- Main beam of a bridge saw for stone. A carriage with the saw's head runs along its front.
- Datum: middle of its length, and its underside.
- Carried at 2,315 mm to each side, on pads 120 mm long and 220 mm deep.
- Rail strips, 60 mm wide, are welded to the front at heights of 83 and 533 mm.
- The carriage's edges come as far as 2,440 mm left and 2,220 mm right. A folded bellows, 140 mm long, must still fit between them and the beam's ends.
- The carriage's hood passes over the beam at a height of 623 mm.
- Load: 8.3 kN anywhere along the travel, 400 mm ahead of the beam's middle. The blade cuts 1,470 mm below mid-height; sag and twist may each cost 0.2 mm there.
- Six stiffening plates go inside, at 390, 1,170 and 1,950 mm each way; a welder can't reach them there.
- Four more go in last, over the pads, at 2,265 and 2,365 mm each way. They lead the pads' load into the walls, and a welder reaches them from the open ends.
- 60 a year. Spray.

The load both bends and twists the beam, and a closed tube resists both. I take stock box section, 300 x 600 x 8, sawn to length.

- Sag: 8,300 x 4,630³ / (48 x 210,000 x 686 million) = 0.12 mm.
- Twist: 3.3 kN m at mid-span turns it by 0.00009 rad, or 0.13 mm at the blade.
- A tube only 300 mm high would sag 0.6 mm. At 600 mm the hood still clears it by 23 mm.

The length of 5,310 mm puts each end at 2,655, which leaves 75 mm beyond the folded bellows on the tighter side.

The six stiffening plates beyond the welder's reach are pushed in from the ends and welded from outside, through 18 mm holes in all four walls: three to each plate in the front and back, one in the top and bottom. These are the only holes drilled in the tube. It is painted after welding. The rail strips cover the upper and lower holes in the front, so the six plates are welded in, and those welds ground flush, before the strips go on.

CAD program (build123d, mm):

```python
"""Beam. The origin is the middle of its length and section, 300 above the underside."""

from build123d import *

CUT = Mode.SUBTRACT
BEAM = (300, 600, 8)
BEAM_HALF = 2655
DIAPHRAGMS = 6
DIAPHRAGM_PITCH = 780
PLUG_D = 18


def grid(xs, ys, zs):
    """All points of these coordinates; each is a number or a row of numbers."""
    xs, ys, zs = (v if isinstance(v, (tuple, list)) else (v,) for v in (xs, ys, zs))
    return [(x, y, z) for x in xs for y in ys for z in zs]


def row(count, pitch):
    return [(k - (count - 1) / 2) * pitch for k in range(count)]


def plan(z=0):
    """Sketch plane with x and y; it extrudes upward."""
    return Plane.XY.offset(z)


def front(y=0):
    """Sketch plane with x and z; it extrudes toward the front."""
    return Plane.XZ.offset(-y)


def flank(x=0):
    """Sketch plane with y and z; it extrudes to the right."""
    return Plane.YZ.offset(x)


def boss(plane, d, depth, at=((0, 0),), mode=Mode.ADD):
    with BuildSketch(plane) as s:
        with Locations(*[tuple(p)[:2] for p in at]):
            Circle(d / 2)
    extrude(s.sketch, depth, dir=plane.z_dir, mode=mode)


def hole(plane, d, depth, at=((0, 0),)):
    boss(plane, d, depth, at, CUT)


def box_tube(plane, size, length, r=None):
    w, h, wall = size
    r = r or 2 * wall
    with BuildSketch(plane) as s:
        RectangleRounded(w, h, r)
        RectangleRounded(w - 2 * wall, h - 2 * wall, r - wall, mode=CUT)
    extrude(s.sketch, length, dir=plane.z_dir)


w, h, _ = BEAM
stations = row(DIAPHRAGMS, DIAPHRAGM_PITCH)
with BuildPart() as p:
    box_tube(flank(-BEAM_HALF), BEAM, 2 * BEAM_HALF)
    hole(front(w / 2), PLUG_D, w, grid(stations, row(3, 220), 0))
    hole(plan(-h / 2), PLUG_D, h, grid(stations, 0, 0))

result = p.part
```
